- Stiffens a thin roof under a camera mast.
- Datum: roof's underside z = 0, mast axis x = y = 0, front -y. The roof is 1.21 mm aluminium.
- Roof holes to use: M4 at x ±16, y 0, shared with the mast's foot; M3 at x 0, y -111. Screws come from above, and nobody can hold a nut below.
- The mast brings 4.7 N m, mostly fore and aft.
- Room: 25 mm deep over a trough that starts at y -4. Nuts hang at x ±36, y -123, and others at y 25.
- Dry inside; ten a year.

First, is it needed? A 54 mm strip of 1.21 mm roof has a section modulus of 13 mm³, so 4.7 N m would stress it to about 360 MPa. The sheet yields near 190.

A channel of 1.52 mm 5052-H32, 54 mm wide with 14 mm flanges, has about 157 mm³ even across the mast's two holes: 30 MPa. It takes one laser cut and two bends, and leaves 11 mm above the trough.

The channel is 141 mm long and runs forward from the mast to the M3 hole. Over that 111 mm lever the moment becomes a pull of only 42 N on one small screw. It fits between the nuts in front and stops short of those behind.

Since the screws are driven from above, press nuts sit in the web: two M4 and one M3. They are on its underside, so the screws pull them into the sheet.

The model, in CadQuery:

```python
"""Roof beam. The roof's underside is z = 0 and the front is -y, but the mast's axis stands at y = 153, not at 0."""

import cadquery as cq

SIDES = (-1, 1)
SHEET = 1.52  # thickness of the beam's sheet
BEND_R = 2
CLINCH_M3_HOLE = 4.2
CLINCH_M4_HOLE = 5.4
MAST_Y = 153
BEAM_W, BEAM_H, BEAM_FRONT, BEAM_BACK, BEAM_BOLT_Y = 54, 14, 32, 173, 42  # a channel under the roof takes the mast's moment
CLAMP_BOLT_X = 16

MAST_BOLTS = [(side * CLAMP_BOLT_X, MAST_Y) for side in SIDES]


def bent_block(width, height, radius):
    """A block as long as the beam, standing on the flanges' lower edges, with its two upper long edges rounded."""
    return (
        cq.Workplane("XY", origin=(0, BEAM_FRONT, -BEAM_H))
        .box(width, BEAM_BACK - BEAM_FRONT, height, centered=(True, False, False))
        .edges("|Y and >Z")
        .fillet(radius)
    )


beam = (
    bent_block(BEAM_W, BEAM_H, BEND_R + SHEET)
    .cut(bent_block(BEAM_W - 2 * SHEET, BEAM_H - SHEET, BEND_R))
    .faces(">Z")
    .workplane(origin=(0, 0, 0))
    .pushPoints(MAST_BOLTS)
    .hole(CLINCH_M4_HOLE)
    .pushPoints([(0, BEAM_BOLT_Y)])
    .hole(CLINCH_M3_HOLE)
)

result = beam
```
